- Purpose: hold a washable foam liner inside the rigid forearm shell of a therapy device, so that staff can peel it out and press it back.
- Datum: the shell's front edge and axis; angles start at the middle of the shell's opening.
- Shell: inner radius 45.3 mm, opening 50° wide, fully round as far as 65 mm from the front edge.
- Up to 40 mm from the front edge, nuts and a wrist splint take up the inside.
- Liner: faced with loop cloth, outer radius 44.3 mm, with a gap of 30° at the shell's opening. Apart from this gap it is whole from 41 to 67.5 mm from the front edge; further forward it is cut away round the splint.
- The arm slides in along the axis and drags on the liner. Skin must not meet anything rough.
- Sweat and repeated peeling. 400 a year.

The liner already has a loop face, so self-adhesive hook tape on the shell is all it needs. Tape 1 mm thick fills the space between shell and liner.

The free band lies between the splint's end at 40 mm and the shell's edge at 65 mm. A 20 mm strip, set from 42 to 62 mm, fits it with a margin at each end. It runs round 300° and so gives about 46 cm² of hooks against the drag of an arm going in.

Its ends stop 5° short of the shell's opening. The liner reaches 15° past them on each side, and 1 mm past the strip in front and 5.5 mm behind, so no hooks are left bare beside the skin. The 1 mm is little for a liner that is pressed back by hand: staff must set it close up to the splint, as further back it bares hooks there. The strip is cut flat by laser and curled in by hand, and needs no tool.

CAD program (CadQuery, mm):

```python
"""Liner tape.

x runs along the shell's axis from the tape's own front edge, which lies 42 mm behind the shell's front edge.
The middle of the shell's opening is at -Z.
"""

from math import cos, radians, sin, sqrt
import cadquery as cq

HOOK_T = 1
RING_ID = 102
STANDOFF_D = 8
STANDOFF_L = 4
SHELL_T = 1.5
SHELL_R = sqrt((RING_ID / 2) ** 2 - (STANDOFF_D / 2) ** 2) - STANDOFF_L - SHELL_T
LINER_TAPE_X = (102, 122)
LINER_TAPE_GAP = 60


def polar(radius, angle):
    return radius * cos(radians(angle)), radius * sin(radians(angle))


def sector(inner, outer, start, end):
    mid = (start + end) / 2
    return (
        cq.Workplane("YZ")
        .moveTo(*polar(inner, start))
        .threePointArc(polar(inner, mid), polar(inner, end))
        .lineTo(*polar(outer, end))
        .threePointArc(polar(outer, mid), polar(outer, start))
        .close()
    )


r = SHELL_R - HOOK_T
t = HOOK_T
length = LINER_TAPE_X[1] - LINER_TAPE_X[0]
gap = LINER_TAPE_GAP
middle = 0

result = sector(r, r + t, gap / 2 - 90 - middle, 270 - gap / 2 - middle).extrude(length)
```
